Inside a micro servo, one plate carries the works. Z = 0 is the housing seam and X = 0 the gear pin.

It holds:
- the 1.2 mm gear pin, from Z = -1.2 up; gear above at Z = 0.8
- at X = -6, a bush of 3.03 mm with a flange 4.0 x 0.4 mm, top at Z = 0.6
- below that bush, on the same axis, a potentiometer: body 8 mm, front at Z = -2.6, pilot 2.98 mm, a 4.4 mm wide lug toward -X
- at X = 5.8, a motor hanging from Z = -0.6: boss 3.98 mm, flats 8 mm apart along X
- a circuit board, 10 mm wide, top at Z = -7.6, over ledges of the housing at X = -6 and -1

The housing offers a rebate of 24.5 x 11.4 mm, from Z = -0.6 to 0.6. Above the seam, in the cover, six crush ribs stand 0.09 mm into it. Four 1.2 mm screws, on 23.6 x 9.4 mm, pass through its corners. At the -X end the deck also closes a 5.2 mm wide cable slot down to Z = -11.3, pressing on a soft relief. The slot goes through the 1 mm end wall, whose outer face is at X = -13.25 at the seam, and bevels widen it by 0.4 mm a side toward the inside.

Gear centres must hold 0.04 mm. The bush is pushed down with 40 N. We build 50,000 a year.

Three gear centres depend on this piece, so all three seats are in one moulding of PA6-GF30. They are cored small, then reamed in one jig, because the 0.04 mm is asked of the finished holes.

The plate is 1.2 mm thick and has 0.05 mm of play all round in the rebate. The cover's ribs crush by 0.04 mm on its rim, which takes up the play there and centres the cover. One 3.0 mm hole takes the bush from above and the potentiometer's pilot from below, which puts both on the same axis. A boss and a ring round the potentiometer stiffen the plate where the 40 N arrives; the ring is open for the lug.

Cheeks stand 0.1 mm off the motor's flats, a gap for the glue that holds it, and four posts reach down to the board. The pin's seat is 1.19 mm, a press fit. The plate's corners are notched for the screws.

A tongue at the end closes the cable slot. Its bevelled sides match the slot, so a pressed relief cannot push it outward. A small pad on top takes the sprue mark, away from gears and rim.

The part in CadQuery (millimetres):

```python
"""Deck. Carries motor, potentiometer, board, gear pin and the output's lower bush; its rim registers the cover on the case"""

import math
import cadquery as cq

LENGTH, WIDTH = 26.5, 12.6
WALL, DRAFT = 1.0, 0.5
SLOPE = math.tan(math.radians(DRAFT))
ROOM_L = LENGTH - 2 * WALL
REBATE_W = 11.4  # across the side walls' rebates, which hold the deck's rim
DRILL_POINT = 0.3  # length of a 118 degree point, in diameters
SCREW_PITCH = (23.6, 9.4)


def centres(pinion, wheel):
    (module, pinion_teeth), (_, wheel_teeth) = pinion, wheel
    return module * (pinion_teeth + wheel_teeth) / 2


# Module and teeth of each gear
MOTOR_PINION, FIRST_WHEEL = (0.2, 10), (0.2, 48)
THIRD_PINION, OUTPUT_GEAR = (0.3, 9), (0.3, 31)
OUTPUT_X, MOTOR_X = -centres(THIRD_PINION, OUTPUT_GEAR), centres(MOTOR_PINION, FIRST_WHEEL)  # the gear pin stands at X = 0
FIRST_Z = 0.8
THRUST_GAP = 0.05
EDGE = 0.1
GEAR_PIN_D = 1.2
GEAR_PIN_Z = -1.2
PIN_PRESS = 0.01
PIN_SEAT_FLOOR = GEAR_PIN_Z + EDGE
LEAD_IN = 0.3
DECK_T = 1.2
DECK_PLAY = 0.05
SEAT_WALL = 0.9
GLUE_GAP = 0.1
DECK_NOTCH_R, DECK_BOSS_D, POT_RING_H, CHEEK_H, CHEEK_FROM = 0.85, 3.0, 3.8, 4.0, 3.3
DECK_TOP, DECK_UNDER = DECK_T / 2, -DECK_T / 2
PIN_SEAT_MOUTH = FIRST_Z - THRUST_GAP
GATE_X, GATE_D = 10.0, 1.6
DECK_SEAT_D = 3.0
FLANGE_D = 4.0
FLANGE_T = 0.4
FLANGE_Z = DECK_TOP - FLANGE_T
MOTOR_D = 10.0
MOTOR_FLATS = 8.0
MOTOR_BOSS_D = 4.0
POT_D = 8.0
POT_Z = -2.6
POT_LUG_W = 4.4
BOARD_T = 0.8
BOARD_Z = -8.4
LEDGE_X = (-6.0, -1.0)
POST, POST_Y = (1.4, 0.8), 4.7
LEAD_Z = -12.4
RELIEF_NECK = (5.2, 2.6)
NECK_SQUEEZE = 0.2
SLOT_LAND, SLOT_BEVEL, TONGUE_T = 0.5, 0.4, 1.3
TONGUE_TOP, TONGUE_FOOT = -DECK_PLAY, LEAD_Z + RELIEF_NECK[1] / 2 - NECK_SQUEEZE


def turned(points):
    """Solid turned about the Z axis from half a section, given by its (diameter, z) corners."""
    half = cq.Workplane("XZ").polyline([(d / 2, z) for d, z in points]).close()
    return half.revolve(360, (0, 0, 0), (0, 1, 0))


def cheek_slab(foot, top):
    """Slab across the deck, as high as the cheeks, from its widths along X at foot and top"""
    low = DECK_UNDER - CHEEK_H
    corners = [(-foot / 2, low), (foot / 2, low), (top / 2, DECK_UNDER), (-top / 2, DECK_UNDER)]
    return cq.Workplane("XZ").polyline(corners).close().extrude(WIDTH, both=True)


def motor_body(foot, top):
    """The motor's outline as high as the cheeks, grown by foot at the lower end and by top at the deck"""
    low = DECK_UNDER - CHEEK_H
    body = turned([(0, low), (MOTOR_D + 2 * foot, low), (MOTOR_D + 2 * top, DECK_UNDER), (0, DECK_UNDER)])
    return body.intersect(cheek_slab(MOTOR_FLATS + 2 * foot, MOTOR_FLATS + 2 * top))


def slot_outline(z, play, front, back):
    """The lead's slot in the end wall at height z, from x = front to back; with play, the deck's tongue, which the bevels keep from being pushed out"""
    land_end, half = -LENGTH / 2 - z * SLOPE + SLOT_LAND + play, RELIEF_NECK[0] / 2 + (z - TONGUE_FOOT) * SLOPE - play
    side = [(front, half), (land_end, half), (land_end + SLOT_BEVEL, half + SLOT_BEVEL), (back, half + SLOT_BEVEL)]
    points = side + [(x, -y) for x, y in reversed(side)]
    return cq.Wire.makePolygon([cq.Vector(x, y, z) for x, y in points], close=True)


def pin_seat(d, mouth, floor):
    """Blind seat for the gear pin, with its lead-in and the drill's point"""
    way = math.copysign(1, floor - mouth)
    return turned([(0, mouth), (d + 2 * EDGE, mouth), (d, mouth + way * EDGE), (d, floor), (0, floor + way * DRILL_POINT * d)])


def cylinder(x, z, d, height):
    return cq.Workplane("XY", origin=(x, 0, z)).circle(d / 2).extrude(height)


seat_r, boss_under = POT_D / 2 + GLUE_GAP, GEAR_PIN_Z - LEAD_IN - SEAT_WALL
under = cq.Workplane("XY", origin=(0, 0, DECK_UNDER))
notches = (
    cq.Sketch()
    .rarray(*(pitch + 2 * DECK_NOTCH_R for pitch in SCREW_PITCH), 2, 2)
    .rect(4 * DECK_NOTCH_R, 4 * DECK_NOTCH_R)
    .reset()
    .vertices()
    .fillet(DECK_NOTCH_R)
)
deck = (
    under.rect(ROOM_L - 2 * DECK_PLAY, REBATE_W - 2 * DECK_PLAY)
    .extrude(DECK_T)
    .cut(cq.Workplane("XY", origin=(0, 0, DECK_UNDER)).placeSketch(notches).extrude(DECK_T))
)
deck = deck.edges().filter(lambda e: e.geomType() == "LINE" and e.Length() > WIDTH / 2).chamfer(LEAD_IN / 2)

# Tongue that shuts the lead's slot and presses the strain relief into its end
tongue = cq.Solid.makeLoft(
    [slot_outline(z, DECK_PLAY, -LENGTH / 2 - z * SLOPE, -LENGTH / 2 + TONGUE_T + z * SLOPE) for z in (TONGUE_TOP, TONGUE_FOOT)]
)
deck = deck.union(cq.Workplane(obj=tongue)).union(
    cq.Workplane("XY")
    .box(SEAT_WALL, RELIEF_NECK[0], DECK_T, centered=(False, True, False))
    .translate((-ROOM_L / 2, 0, TONGUE_TOP - DECK_T))
)

# Boss of the bush, whose end carries the potentiometer, and a ring round that, open for its lug
deck = deck.union(cylinder(OUTPUT_X, POT_Z, DECK_SEAT_D + 2 * WALL, DECK_UNDER - POT_Z))
ring_under, ring_draft = DECK_UNDER - POT_RING_H, POT_RING_H * SLOPE
ring = turned(
    [
        (2 * (seat_r - ring_draft), DECK_UNDER),
        (2 * (seat_r + SEAT_WALL + ring_draft), DECK_UNDER),
        (2 * (seat_r + SEAT_WALL), ring_under),
        (2 * seat_r, ring_under),
    ]
).translate((OUTPUT_X, 0, 0))
lug_half = (POT_LUG_W + GLUE_GAP) / 2
lug_gap = (
    cq.Workplane("YZ", origin=(OUTPUT_X, 0, 0))
    .polyline(
        [
            (-lug_half, DECK_UNDER),
            (lug_half, DECK_UNDER),
            (lug_half + ring_draft, ring_under),
            (-lug_half - ring_draft, ring_under),
        ]
    )
    .close()
    .extrude(-POT_D)
)
deck = deck.union(ring.cut(lug_gap))

# Four posts that carry the board, over the case's ledges
post_h = DECK_UNDER - BOARD_Z - BOARD_T
post = (
    cq.Workplane("XY", origin=(0, 0, BOARD_Z + BOARD_T))
    .rect(*POST)
    .workplane(offset=post_h)
    .rect(*(size + 2 * post_h * SLOPE for size in POST))
    .loft()
)
for x in LEDGE_X:
    for side in (-1, 1):
        deck = deck.union(post.translate((x, side * POST_Y, 0)))

# Cheeks on the motor's flats
cheek_draft = CHEEK_H * SLOPE
cheeks = (
    motor_body(GLUE_GAP + SEAT_WALL - cheek_draft, GLUE_GAP + SEAT_WALL)
    .cut(motor_body(GLUE_GAP + cheek_draft, GLUE_GAP))
    .cut(cheek_slab(2 * CHEEK_FROM, 2 * (CHEEK_FROM - cheek_draft)))
)
deck = deck.union(cheeks.translate((MOTOR_X, 0, 0)))

# Boss of the gear pin, tied to ring and cheek
deck = (
    deck.union(cylinder(0, DECK_TOP, DECK_BOSS_D, PIN_SEAT_MOUTH - DECK_TOP))
    .union(cq.Workplane("XY", origin=(0, 0, boss_under)).rect(DECK_BOSS_D, DECK_BOSS_D).extrude(DECK_UNDER - boss_under))
    .cut(pin_seat(GEAR_PIN_D - PIN_PRESS, PIN_SEAT_MOUTH, PIN_SEAT_FLOOR))
)

# Pad for the gate's mark, clear of the gears and the rim
deck = deck.union(cylinder(GATE_X, DECK_TOP, GATE_D, PIN_SEAT_MOUTH - DECK_TOP))

# Seat of the motor, and the one that centres both the bush and the potentiometer
for x, z, d in ((OUTPUT_X, POT_Z, DECK_SEAT_D), (MOTOR_X, DECK_UNDER, MOTOR_BOSS_D)):
    seat = turned([(0, z), (d + LEAD_IN, z), (d, z + LEAD_IN / 2), (d, DECK_TOP), (0, DECK_TOP)])
    deck = deck.cut(seat.translate((x, 0, 0)))
deck = deck.cut(cylinder(OUTPUT_X, FLANGE_Z, FLANGE_D + 2 * EDGE, FLANGE_T))

result = deck
```
